The wrist of a prosthetic arm has a gap between its fixed drum and the turning hand. A cover must hide it and keep fingers and sleeves away from the stop pins inside.

Heights are from the drum's upper face, on the wrist axis.

- Drum: 44.96 mm in diameter, with eight M2 threads 45° apart, 3.8 mm below the face.
- Above the face a flange turns, with a pin reaching 21.6 mm from the axis.
- The turning hand starts at +5.2 mm and is 50 mm in diameter; the cover should be flush with it and never touch it.
- Straps round the drum start at −9.0 mm.
- The cover carries no working load, but is knocked and gets sweaty.
- 200 are needed each year.

Flush with the hand means 50 mm outside, and the drum asks for a 45 mm bore. The resulting 2.5 mm wall passes the turning pin with 0.9 mm to spare.

The ring is 13.7 mm long, from −8.8 to +4.9 mm. That leaves 0.2 mm to the straps and 0.3 mm to the turning hand, and 8.8 mm of the ring sits on the drum.

Eight countersunk M2 screws use the drum's threads. Their countersinks are 1.15 mm deep, so the heads lie flush and 1.35 mm of wall remains beneath them.

It is turned from 6061 tube, which wastes little metal and keeps bore and outside concentric. The holes are drilled in a jig. Anodising protects the aluminium from sweat.

The part in FreeCAD (millimetres):

```python
"""Wrist collar. The drum's upper face is at z = -12.2, and +z points to the hand."""

import math
import FreeCAD as App
import Part
from FreeCAD import Vector

WRIST_D = 50
COLLAR_Z = (-21, -7.3)
COLLAR_SCREW_Z = -16
COLLAR_SCREWS = 8
INSERT_D = 45


def polar(r, degrees, z=0):
    return Vector(r * math.cos(math.radians(degrees)), r * math.sin(math.radians(degrees)), z)


def lathe(profile):
    """Revolves points (diameter, z)."""
    points = [Vector(d / 2, 0, z) for d, z in profile]
    face = Part.Face(Part.makePolygon(points + points[:1]))
    return face.revolve(Vector(0, 0, 0), Vector(0, 0, 1), 360)


def hole(point, along, d, depth, countersink):
    sink = (countersink - d) / 2
    mouth = Part.makeCone(countersink / 2 + 0.5, d / 2, sink + 0.5, point - along * 0.5, along)
    return mouth.fuse(Part.makeCylinder(d / 2, depth - sink, point + along * sink, along))


COLLAR_OUTSIDE = [(WRIST_D - 0.6, COLLAR_Z[1]), (WRIST_D, COLLAR_Z[1] - 0.3), (WRIST_D, COLLAR_Z[0])]
COLLAR_INSIDE = [(INSERT_D + 0.8, COLLAR_Z[1]), (INSERT_D, COLLAR_Z[1] - 0.4), (INSERT_D, COLLAR_Z[0])]
COLLAR_HOLES = [hole(polar(WRIST_D / 2, a, COLLAR_SCREW_Z), polar(-1, a), 2.2, 4, countersink=4.5) for a in range(0, 360, 360 // COLLAR_SCREWS)]

part = lathe(COLLAR_OUTSIDE + COLLAR_INSIDE[::-1])
part.rotate(Vector(0, 0, 0), Vector(0, 0, 1), 200)

result = part.cut(COLLAR_HOLES).removeSplitter()
Part.show(result)
```
